A micro servo needs a floor that encloses its circuit board and grips its lead, 100,000 times a year. Taking x, y from the body's centre and z from the servo's floor, it meets a 19.6 × 8.4 mm case at z 7.0, which has 0.8 mm holes at (-8.9, 3.3) and (8.9, ±3.3); two 1.0 × 16 mm screws with 1.7 × 0.8 mm heads rise at (-8.9, -3.3) and (-2.0, 3.3) and must end at z 17.0 without standing proud below. Inside hang a 6.0 mm motor at (-6.33, 0), down to z 3.7, and under it a 17.6 × 6.5 mm board, notched round the second screw, with its underside at z 3.1 and solder pins 0.5 mm longer; a flat lead, 2.4 × 0.8 mm, leaves at the +x end just below the case.

The cover is a plain tub with 0.8 mm walls and floor, moulded in PA6 with a straight pull.

Sixteen-millimetre screws that end at z 17.0 need their seats at z 1.0. Notches 1.0 mm deep and open to the sides take the 0.8 mm heads, so nothing stands proud and the mould needs no slides. Above each notch a column 6.0 mm tall, with the screw's 1.1 mm hole through it, carries the clamping force straight up to the case; a pad up to z 2.0 closes the 0.8 mm floor round the notch.

Six ledges reach up to z 3.0 under the board's long edges. They stay 0.1 mm clear, so they back the board up without forcing it against the motor. A round relief 6.1 mm across clears the motor's tail and thins the end wall there to 0.38 mm.

The lead's notch is 2.6 mm wide and 0.65 mm deep. Closed by the case, it squeezes the 0.8 mm lead by about a fifth and keeps pulls off the solder joints. Three 0.65 mm pegs locate the cover in the case's holes.

The model, in build123d:

```python
"""Bottom cover."""

import math
from build123d import *

LENGTH = 19.6
WIDTH = 8.4
SEAM_Z = 7.0
DECK_Z = 14.7
CORNER_R, EDGE_R = 0.4, 0.2
DRAFT = 0.5
WALL = 0.8
ROOM_R = 2.6  # inside corners, which leave columns for pegs and screws
DIMPLE_D, DIMPLE_DEEP, PIP_D, PIP_H = 1.4, 0.15, 0.4, 0.1  # gate mark in the floor
PLAY = 0.1  # under the board, and on the motor's diameter
SMALL_R = 0.15
CORNER_X, RIM_Y = 8.9, 3.3
CORNER_PEGS = [(-CORNER_X, RIM_Y), (CORNER_X, RIM_Y), (CORNER_X, -RIM_Y)]
PEG_D = 0.65
PEG_L = 0.9
CORNER_SCREW, SIDE_SCREW = (-CORNER_X, -RIM_Y), (-2.0, RIM_Y)
SCREWS = [CORNER_SCREW, SIDE_SCREW]
NOTCH_W, NOTCH_DEEP = 1.9, 1.0
SCREW_HOLE = 1.1
COLUMN_D = 2.1
A_TO_B, B_TO_C, C_TO_D, B_ASIDE = 3.6, 4.1, 4.4, 0.5
B_ANGLE, A_ANGLE = math.asin(B_ASIDE / B_TO_C), math.asin(B_ASIDE / A_TO_B)
D = (5.7, 0)
C = (D[0] - C_TO_D, 0)
B = (C[0] - B_TO_C * math.cos(B_ANGLE), -B_ASIDE)
A = (B[0] - A_TO_B * math.cos(A_ANGLE), 0)
DECK_T = 1.0
MOTOR_D, MOTOR_L, MOTOR_Z = 6, 10, DECK_Z - DECK_T
BOARD_T = 0.6
BOARD_Z = MOTOR_Z - MOTOR_L - BOARD_T  # it lies against the motor's end cap
LEDGE_X, LEDGE_W, LEDGE_OUT = (-6.0, C[0], 6.0), 0.9, 0.55
LEAD_NOTCH_W, LEAD_NOTCH_H = 2.6, 0.65  # pinches the lead by a fifth, depth
LOW = (Align.CENTER, Align.CENTER, Align.MIN)
HIGH = (Align.CENTER, Align.CENTER, Align.MAX)
LEAN = math.tan(math.radians(DRAFT))


def level(z):
    return Plane.XY.offset(z)


def discs(z, places, d):
    """A sketch of equal circles at height z."""
    with BuildSketch(level(z)) as sketch:
        with Locations(*places):
            Circle(d / 2)
    return sketch.sketch


def drafted(at, d, small_z, large_z):
    """A round post or pocket with draft, d across at small_z and wider toward large_z."""
    high = abs(large_z - small_z)
    radii = (d / 2, d / 2 + high * LEAN) if large_z > small_z else (d / 2 + high * LEAN, d / 2)
    with BuildPart() as cone:
        with Locations((*at, min(small_z, large_z))):
            Cone(*radii, high, align=LOW)
    return cone.part


def dimple(x, z, way):
    """A shallow dish with a pip in its middle, in a face at z that looks up (1) or down (-1)."""
    floor, pip = z - way * DIMPLE_DEEP, z - way * (DIMPLE_DEEP - PIP_H)
    with BuildPart() as dish:
        with BuildSketch(Plane.XZ):
            Polygon((x, z), (x, pip), (x + PIP_D / 3, pip), (x + PIP_D / 2, floor), (x + DIMPLE_D / 4, floor), (x + DIMPLE_D / 2, z), align=None)
        revolve(axis=Axis((x, 0, 0), (0, 0, 1)))
    return dish.part


def peg(way, d=PEG_D):
    """A locating peg with a lead-in, standing on z = 0, up (1) or down (-1)."""
    with BuildPart() as pin:
        Cylinder(d / 2, PEG_L, align=LOW if way > 0 else HIGH)
        chamfer(pin.faces().sort_by(Axis.Z)[-1 if way > 0 else 0].edges(), SMALL_R)
    return pin.part


def bottom_cover_skin():
    with BuildPart() as skin:
        with BuildSketch(level(SEAM_Z)):
            RectangleRounded(LENGTH, WIDTH, CORNER_R)
        extrude(amount=-SEAM_Z, taper=DRAFT)
        fillet(skin.edges().group_by(Axis.Z)[0], EDGE_R / 2)
        # open notches for the screw heads
        with BuildSketch():
            with Locations((SIDE_SCREW[0], SIDE_SCREW[1] + NOTCH_W / 2)):
                SlotOverall(2 * NOTCH_W, NOTCH_W, rotation=90)
            with Locations((CORNER_SCREW[0] - NOTCH_W / 2, CORNER_SCREW[1] - NOTCH_W / 2)):
                RectangleRounded(2 * NOTCH_W, 2 * NOTCH_W, NOTCH_W / 2)
        extrude(amount=NOTCH_DEEP, mode=Mode.SUBTRACT)
        add(dimple(0, 0, -1), mode=Mode.SUBTRACT)
    return skin.part


with BuildPart() as cover:
    add(bottom_cover_skin())
    # room for the board, less the screws' seats and the ledges that back the board up
    with BuildPart(mode=Mode.SUBTRACT):
        with BuildSketch(level(SEAM_Z)):
            RectangleRounded(LENGTH - 2 * WALL, WIDTH - 2 * WALL, ROOM_R)
        extrude(amount=WALL - SEAM_Z, taper=DRAFT)
        fillet(edges().group_by(Axis.Z)[0], EDGE_R)
        add(drafted(SIDE_SCREW, COLUMN_D, SEAM_Z, WALL), mode=Mode.SUBTRACT)
        extrude(discs(WALL, SCREWS, NOTCH_W + 0.9), amount=2 * NOTCH_DEEP - WALL, mode=Mode.SUBTRACT)
        with Locations(*[(x, side * (WIDTH / 2 - WALL), WALL) for x in LEDGE_X for side in (-1, 1)]):
            Box(LEDGE_W, 2 * LEDGE_OUT, BOARD_Z - PLAY - WALL, align=LOW, mode=Mode.SUBTRACT)
    # relief for the motor's tail
    tail = MOTOR_Z - MOTOR_L - 0.3
    add(drafted(A, MOTOR_D + PLAY, tail, SEAM_Z), mode=Mode.SUBTRACT)
    with Locations((LENGTH / 2, 0, SEAM_Z)):
        Box(4 * WALL, LEAD_NOTCH_W, LEAD_NOTCH_H, align=HIGH, mode=Mode.SUBTRACT)
    extrude(discs(NOTCH_DEEP, SCREWS, SCREW_HOLE), amount=SEAM_Z, mode=Mode.SUBTRACT)
    with Locations(*[(*at, SEAM_Z) for at in CORNER_PEGS]):
        add(peg(1))

result = cover.part
```
